On the right of a robot's upper arm, the wiring for the forearm crosses an open casting, with five small plug pairs and a slack loop round the elbow joint. A removable cover goes over all of it.

Measured from the elbow axis (x to the rear, z up along the arm) and outward from the middle plane:

- flat seat at 72 mm, with M4 threads at (-50, -7), (50, -7), (-36, -144) and (58, -130);
- lower end of the seat: an arc through (-75, -142.3), (0, -155.3) and (85, -131.3);
- casting surface to continue: 91 mm out at the axis, 92 at z = -55, 86 at z = -135, about 80 at the lower end; round above the axis, with a radius of 57 mm at the seat;
- plugs reach 80 mm out at z = -133, and the wiring's clip reaches 82 mm out at z = -81.

The arm moves fast, so the cover must not rattle. 300 a year; dry laboratory air; removed to part the plugs.

A shell about 212 mm long and 20 mm deep, curved both ways, is a moulding: ABS, injection moulded in colour.

Its outside simply carries on the casting. The wall is 2.4 mm, which leaves over 3 mm above the plugs at their tightest place, z = -133, and more over the clip. The lower edge follows the seat's arc and keeps a seam of 0.3 mm to the casting.

This edge has 1.5° of draft along the pull, which is straight outward. The roof meets it inside with a 1.2 mm radius.

Against rattling, four M4 screws hold the cover near its corners, two beside the joint and two at the lower end. Each passes a post that stands on the seat, so the screw clamps 4 mm of solid plastic. The heads sit in wells 8.4 mm wide, and a fitter can take the cover off without touching the wiring.

The part in FreeCAD (millimetres):

```python
"""Right elbow cover.

The origin lies in the arm's middle plane on the shoulder axis (J2), and y points outward.
The elbow axis (J3), from which the brief measures, is at z = 305. J1 turns the robot on its base, J4 the forearm about its length.
"""

import math
import FreeCAD as App
import Part
from FreeCAD import Vector

UPPER_L = 305  # J2 to J3
CREASE = 0.7  # the crown's share of a section's length
UPPER_ROWS = (
    (-71, 8, 74.5, 8, 46, 46, 7, 1.5),
    (-71, 45, 74, 45, 47, 47, 7, 2),
    (-63, 80, 73, 80, 52, 52, 6.2, 3),
    (-57, 110, 72.5, 110, 63, 63, 5.6, 4),
    (-54.5, 140, 72, 140, 77, 77, 5.2, 5),
    (-53, 170, 72, 170, 86, 86, 4.8, 5),
    (-54, 200, 71.5, 200, 90, 90, 4.5, 5),
    (-58, 250, 69, 250, 92, 92, 4.3, 5),
    (-62.5, 285, 65, 285, 91.5, 91.5, 4.2, 5),
    (-63.5, UPPER_L, 63.5, UPPER_L, 91, 91, 4.2, 5),
)
SECTIONS = 13  # in the loft
COVER_WALL = 2.4
RIGHT = Vector(0, 1, 0)


def spaced(rows, count):
    """Rows at even steps, on curves that pass through the given ones and never overshoot them."""
    steps = [math.dist(a[:4], b[:4]) for a, b in zip(rows, rows[1:])]
    rates = [[(v - u) / h for u, v in zip(a, b)] for a, b, h in zip(rows, rows[1:], steps)]
    slopes = [rates[0], *([2 * p * q / (p + q) if p * q > 0 else 0 for p, q in zip(a, b)] for a, b in zip(rates, rates[1:])), rates[-1]]
    out = []
    for i in range(count):
        s, k = i * sum(steps) / (count - 1), 0
        while k < len(steps) - 1 and s > steps[k]:
            s, k = s - steps[k], k + 1
        t, h = s / steps[k], steps[k]
        out.append([(1 + 2 * t) * (1 - t) ** 2 * a + t * (1 - t) ** 2 * h * p + t * t * (3 - 2 * t) * b + t * t * (t - 1) * h * q
                    for a, b, p, q in zip(rows[k], rows[k + 1], slopes[k], slopes[k + 1])])
    return out


def spline(points):
    curve = Part.BSplineCurve()
    curve.interpolate(Points=points, Parameters=[float(i) for i in range(len(points))])
    return curve


def section(row, wall=0, half=False):
    """One row as an outline: two flanks and two crowns, drawn in by the wall. The crowns peak at x = 0."""
    x0, z0, x1, z1, left, right, n, crown = row
    mid, reach = Vector((x0 + x1) / 2, 0, (z0 + z1) / 2), math.hypot(x1 - x0, z1 - z0) / 2 - wall
    along = Vector(x1 - x0, 0, z1 - z0).normalize()
    y, width = (right - left) / 2, (right + left) / 2 - wall
    edge = width - crown
    full = edge / (1 - CREASE**n) ** (1 / n)
    heights = [edge * math.sin(k * math.pi / 12) / math.sin(math.pi / 3) for k in range(-4, 5)]
    peak = -mid.x  # the upper arm's mould parts on its axes

    def point(s, t):
        return mid + along * s + Vector(0, y + t, 0)

    def flank(way):
        return spline([point(way * reach * (1 - abs(t / full) ** n) ** (1 / n), way * t) for t in heights])

    def arc(way):
        end = way * CREASE * reach
        return spline([point(peak + (end - peak if f > 0 else end + peak) * f, way * (width - crown * f * f))
                       for f in (1, 0.5, 0, -0.5, -1)])

    if half:
        return Part.Wire([flank(1).toShape(), arc(1).toShape(0, 2), Part.makeLine(point(0, width), point(0, -width)), arc(-1).toShape(2, 4)])
    return Part.Wire([flank(1).toShape(), arc(1).toShape(), flank(-1).toShape(), arc(-1).toShape()])


def skin(wall=0):
    """A link's flowing outside: a loft through its rows, closed by a round head about the last row's middle."""
    link = Part.makeLoft([section(row, wall) for row in spaced(UPPER_ROWS, SECTIONS)], True, False, False, 8)
    head = Part.Face(section(UPPER_ROWS[-1], wall, half=True)).revolve(Vector(0, 0, UPPER_L), Vector(0, -1, 0), 180)
    return link.fuse(head)


CLEAR = 4.5  # M4
BUTTON = 7.6  # M4 head
COVER_RIM = 72  # y of the cover's edge
COVER_SEAT = 4  # screw heads above that
COVER_DRAFT, COVER_HIGH, COVER_FILLET = 1.5, 30, COVER_WALL / 2


def elbow_cover_outline(y, inset):
    start, middle, end = Vector(-75, y, 163 + inset), Vector(0, y, 150 + inset), Vector(85, y, 174 + inset)
    sides = Part.makePolygon([end, Vector(85, y, 400), Vector(-75, y, 400), start])
    return Part.Wire([Part.Arc(start, middle, end).toShape(), *sides.Edges])


def cover_zone(inset, lift=0):
    """The drafted prism that bounds a cover."""
    y, lean = COVER_RIM + lift, math.tan(math.radians(COVER_DRAFT))
    return Part.makeLoft([elbow_cover_outline(y, inset + lift * lean),
                          elbow_cover_outline(y + COVER_HIGH, inset + (lift + COVER_HIGH) * lean)], True, True)


def screw_wells(points):
    """The recesses and holes of a moulding's screws."""
    well = BUTTON + 0.8
    holes = [Part.makeCylinder(CLEAR / 2, COVER_SEAT + 2, p - RIGHT, RIGHT) for p in points]
    recesses = [Part.makeCone(well / 2, well / 2 + 0.02 * COVER_HIGH, COVER_HIGH, p + RIGHT * COVER_SEAT, RIGHT) for p in points]
    return holes + recesses


def well_walls(points):
    boss = BUTTON + 3.6
    return [Part.makeCone(boss / 2, boss / 2 + 0.02 * COVER_HIGH, COVER_HIGH + 2, p - RIGHT * 2, RIGHT) for p in points]


def hollow():
    """The room under the cover, rounded where its roof meets its walls."""
    room = skin(COVER_WALL).common(cover_zone(COVER_WALL, -1)).Solids[0]
    mouth = COVER_RIM - 1
    # the drafted wall lies below z = 180, and the skin's long creases have their middles far above it
    edges = [e for e in room.Edges if e.CenterOfMass.y > mouth + 0.01 and e.CenterOfMass.z < 180]
    return room.makeFillet(COVER_FILLET, edges)


ELBOW_COVER_SCREWS = ((-50, 298), (50, 298), (-36, 161), (58, 175))
screws = [Vector(x, COVER_RIM, z) for x, z in ELBOW_COVER_SCREWS]

cover_outside = skin().common(cover_zone(0))
for tool in screw_wells(screws):
    cover_outside = cover_outside.cut(tool)

cover_inside = hollow()
for tool in well_walls(screws):
    cover_inside = cover_inside.cut(tool)

result = cover_outside.cut(cover_inside)
Part.show(result)
```
